- Outer skin of a robot fingertip. Datum: the fingertip's joint axis; y toward the palm, z toward the tip. Sizes in mm.
- Inside: a metal core 14.5 wide, from y −3.5 to 1.7, running from z 5 to 43. The cover slides onto it from the tip end.
- Two M1.6 countersunk screws, one from each side at (−0.7, 29.2), pass through the cover and core into a pad carrier.
- A soft pad takes the palm side from z 24 to the nose. The core carries the pad's load.
- Below z 24 the palm side has no pad and a lead runs there, so it must be closed.
- The joint bends 97° toward the palm and must not pinch the cover against the next segment.
- Must take a 20 N knock on its back.
- Seen and handled; dry indoor use. 900 a year.

This is a curved, visible shell needed 900 times a year, which suits PC-ABS in a soft mould.

Below z = 24 it is a closed sleeve that hides the core and the lead. A slide forms the inside of that sleeve. Above it the palm side is open for the pad, and the mould's core forms the room there.

The sleeve has about 0.25 mm of play or more on each side so that it slides on freely. It closes in on the core only at the screws, where tightening would otherwise bend the walls. The side wall is about 1.1 mm in the narrow neck and about 2.3 mm at the screws, which gives the countersinks depth.

The lower edge on the palm side is cut back in a slant, so the neck clears the next segment as the joint bends. The screw holes are drilled in a jig, which spares the mould two more side movements.

CAD program (build123d, mm):

```python
"""Finger tip cover."""

import math
from functools import cache
from build123d import *

COVER_HOLE = 1.8
COVER_SINK = 3.4
DRAFT = 1                                       # degrees
SLOPE = math.tan(math.radians(DRAFT))
CORE_HALF = 7.25
CORE_FACE = 1.7
CORE_CHAMFER = 0.8
SLEEVE_PLAY = 0.25                              # the cover slides over the core with so much a side, and closes in on it only at its screws
NECK_END, NECK_LIP, NECK_CROWN = 24, 2.2, 0.25  # the sleeve below the pad: where it ends, and how its face stands on its side walls
TIP_SCREW = (-0.7, 29.2)
TIP_SCREW_X = 9.7
TIP_ROOM_END = 49.6
TIP_ROWS = [(2, 9.7, -3, -13.6, 4.7, 0.5, 0.9, -8, 1.2), (6, 9.5, -3, -13.5, 4.6, 0.5, 0.9, -8, 1.2), (13, 8.8, -3, -13.1, 4.4, 0.5, 0.95, -8, 1.2), (20, 8.8, -3.4, -12.3, 4.4, 0.5, 0.9, -7.8, 1.3),
            (27, 9.6, -4.3, -11.1, 4.9, 0.6, 0.55, -7.4, 4.2), (34, 9.6, -4.2, -9.6, 5.7, 0.8, 0.55, -6.7, 5), (42, 9.1, -4, -7.4, 6.4, 1, 0.55, -5.4, 5), (46.5, 8.4, -3.8, -6.2, 6.2, 1, 0.55, -4.6, 5),
            (49, 7.3, -3.6, -5.3, 5.4, 0.7, 0.55, -4.2, 5), (50.3, 6.4, -3.1, -4.4, 4.7, 0.5, 0.55, -3.5, 5), (51.7, 4.2, -1, -1.8, 3, 0.3, 0.55, -1.3, 5)]
TIP_ROOM_ROWS = [(1, 7.85, -3.6, -12.6, 4.2, 0.5, 0.92, -7.6), (13, 7.7, -3.6, -11.9, 3.8, 0.5, 0.88, -7.4), (20, 7.61, -3.6, -11.1, 3.7, 0.5, 0.8, -7.1), (24.5, 7.52, -3.6, -10.3, 3.8, 0.6, 0.66, -6.8),
                 (29, 7.3, -3.6, -9.5, 4.1, 0.7, 0.58, -6.5), (34, 7.52, -3.7, -8.4, 4.9, 0.8, 0.55, -6.1), (44.8, 7.5, -3.7, -5.4, 5.5, 0.6, 0.55, -4.4), (47.4, 6.7, -3.3, -4.7, 5, 0.5, 0.55, -3.8), (49.8, 4.7, -2.6, -3.6, 3.4, 0.4, 0.55, -3)]
TIP_BOTTOM = [(-20, 6.2, 0), (-12.3, 6, 4), (-7.5, 4.1, 6), (-3.4, 3.8, 2), (-0.6, 4.8, 2)]
NECK_BEVEL = [(2.2, 7.2, 0), (10, 19, 0)]
TIP_SEAM = [(4.3, NECK_END), (4.4, 33), (3.8, 41), (1.8, 46.8), (-1.4, 52.6)]


def belt(*circles):
    """The face that a belt encloses, led anticlockwise round circles (u, v, r). A negative r is a hollow, 0 a corner."""
    spans = []
    for (u0, v0, r0), (u1, v1, r1) in zip(circles, circles[1:] + circles[:1]):
        heading = math.atan2(v1 - v0, u1 - u0) - math.asin((r1 - r0) / math.hypot(u1 - u0, v1 - v0))
        left = Vector(-math.sin(heading), math.cos(heading))
        spans.append((Vector(u0, v0) - left * r0, Vector(u1, v1) - left * r1))
    edges = []
    for (a, b), (c, _) in zip(spans, spans[1:] + spans[:1]):
        edges.append(Edge.make_line(a, b))
        if (c - b).length > 1e-6:
            edges.append(Edge.make_tangent_arc(b, (b - a).normalized(), c))
    return Face(Wire(edges))


def eased(before, corner, after):
    """The belt circle that rounds a polygon's corner (u, v, r)."""
    at, r = Vector(*corner[:2]), corner[2]
    a, b = (Vector(*before[:2]) - at).normalized(), (Vector(*after[:2]) - at).normalized()
    if not r:
        return corner
    centre = at + (a + b).normalized() * (r / math.sin(math.acos(a.dot(b)) / 2))
    return centre.X, centre.Y, math.copysign(r, b.cross(a).Z)


def rounded(*corners):
    """A polygon whose corners (u, v, r) are rounded, each by its own radius."""
    if sum(a[0] * b[1] - b[0] * a[1] for a, b in zip(corners, corners[1:] + corners[:1])) < 0:
        corners = corners[::-1]
    return belt(*(eased(corners[k - 1], c, corners[(k + 1) % len(corners)]) for k, c in enumerate(corners)))


def traced(*runs):
    """A face from runs joined by lines: a point is a corner, a list of points a spline."""
    runs = [run if isinstance(run, list) else [run] for run in runs]
    edges = []
    for run, following in zip(runs, runs[1:] + runs[:1]):
        if len(run) > 1:
            edges.append(Edge.make_spline([Vector(*p[:2]) for p in run]))
        if math.dist(run[-1][:2], following[0][:2]) > 1e-6:
            edges.append(Edge.make_line(run[-1][:2], following[0][:2]))
    return Face(Wire(edges))


def both_sides(half):
    """The right half of an outline, followed by its mirror image."""
    return [*half, *((-p[0], *p[1:]) for p in reversed(half) if p[0])]


def across(profile, x0, x1=None):
    """A (y, z) profile drawn out along x, from x0 to x1 or to both sides."""
    x0, x1 = (-x0, x0) if x1 is None else (x0, x1)
    return Solid.extrude(Plane.YZ.offset(x0) * profile, (x1 - x0, 0, 0))


def sunk_hole(at, x):
    """A cover screw's countersunk hole through (y, z), from the skin at x toward the middle."""
    inward = Plane((x + math.copysign(0.5, x), *at), z_dir=(-x, 0, 0))
    sink = (COVER_SINK - COVER_HOLE) / 2 + 0.5
    return Solid.make_cone(COVER_HOLE / 2 + sink, COVER_HOLE / 2, sink, inward).fuse(Solid.make_cylinder(COVER_HOLE / 2, 4, inward))


def even(rows, count):
    """Rows at even steps, on curves that pass through the given ones and never overshoot them."""
    steps = [math.hypot(b[0] - a[0], b[1] - a[1]) for a, b in zip(rows, rows[1:])]
    rates = [[(v - u) / h for u, v in zip(a, b)] for a, b, h in zip(rows, rows[1:], steps)]
    slopes = [rates[0], *([2 * p * q / (p + q) if p * q > 0 else 0 for p, q in zip(a, b)] for a, b in zip(rates, rates[1:])), rates[-1]]
    out = []
    for i in range(count):
        s, k = i * sum(steps) / (count - 1), 0
        while k < len(steps) - 1 and s > steps[k]:
            s, k = s - steps[k], k + 1
        t, h = s / steps[k], steps[k]
        out.append([(1 + 2 * t) * (1 - t) ** 2 * a + t * (1 - t) ** 2 * h * p + t * t * (3 - 2 * t) * b + t * t * (t - 1) * h * q
                    for a, b, p, q in zip(rows[k], rows[k + 1], slopes[k], slopes[k + 1])])
    return out


def saddle(z, half, wall, crest, back, crown, full, knee, foot, blend, lip=0):
    """A cover's section at height z: a crowned back, blended shoulders, bowed flanks, and drafted side walls down to y = foot.
    With a lip, a crowned face closes it so far beyond the foot."""
    way = math.copysign(1, foot - crest)
    top, shoulder = Vector(0, crest - way * crown * (1 - blend) / (1 + blend), z), Vector(back, crest + way * crown, z)
    bow = Vector(back + full * (half - back), knee, z)
    a, b = shoulder + (top - shoulder) * blend, shoulder + (bow - shoulder) * 2 * blend
    c, d = Vector(half, wall, z), Vector(half + SLOPE * abs(foot - wall), foot, z)
    flip = lambda p: Vector(-p.X, p.Y, p.Z)
    runs = [(d, c), (c, bow, b), (b, shoulder, a)]
    runs = [*runs, (a, top, flip(a)), *([flip(p) for p in reversed(run)] for run in reversed(runs))]
    corner, e = Vector(d.X, foot + lip - NECK_CROWN * 5 / 3, z), Vector(0.75 * d.X, foot + lip - NECK_CROWN, z)
    runs += [(flip(d), flip(corner), flip(e)), (flip(e), Vector(0, foot + lip + NECK_CROWN, z), e), (e, corner, d)] if lip else [(flip(d), d)]
    return Wire([Edge.make_bezier(*run) if len(run) > 2 else Edge.make_line(*run) for run in runs])


def skin(rows, foot, blend=0.15, count=15):
    """The solid lofted along z through saddle sections."""
    return Solid.make_loft([saddle(*row, foot, blend) for row in even(rows, count)])


@cache
def tip_cover_skin():
    return Solid.make_loft([saddle(*row, 0.2, NECK_LIP) for row in even(TIP_ROWS, 25)])


def below_pad():
    """All below the sleeve's upper end, which is drafted toward the pad's side."""
    y, z = TIP_SEAM[0]
    return across(traced((y - 30, z + 90 * SLOPE), (y + 30, z - 90 * SLOPE), (y + 30, -30), (y - 30, -30)), 60)


@cache
def tip_cover_room():
    """Open toward the pad, and closed below it by the sleeve's face."""
    def face_wall(z):
        grow = SLEEVE_PLAY + (NECK_END - z) * SLOPE * 0.6
        x, y = CORE_HALF - CORE_CHAMFER + grow / 2, CORE_FACE + grow
        return (Pos(0, 0, z) * traced(*both_sides([(x, y), (x + 4, y - 4), (x + 4, 9)]))).outer_wire()
    end = across(traced((-20, TIP_ROOM_END - 1), (10, TIP_ROOM_END + 0.5), (10, 60), (-20, 60)), 20)
    return skin(TIP_ROOM_ROWS, 8, 0.2, 21) - end - (Solid.make_loft([face_wall(0), face_wall(NECK_END + 2)]) & below_pad())


def beyond_seam():
    """The side of a fingertip that its pad takes."""
    return across(traced(TIP_SEAM, (TIP_SEAM[-1][0], 100), (50, 100), (50, NECK_END - 2.4)), 50)


def above_bottom(bottom):
    """All above an end cover's lower edge."""
    return across(rounded(*bottom, *NECK_BEVEL, (50, NECK_BEVEL[-1][1], 0), (50, 90, 0), (-50, 90, 0), (-50, bottom[0][1] + 1, 0)), 40)


bottom = TIP_BOTTOM

with BuildPart() as cover:
    add(tip_cover_skin())
    add(above_bottom(bottom), mode=Mode.INTERSECT)
    add([beyond_seam(), tip_cover_room()], mode=Mode.SUBTRACT)
    add([sunk_hole(TIP_SCREW, side * TIP_SCREW_X) for side in (-1, 1)], mode=Mode.SUBTRACT)

result = cover.part
```
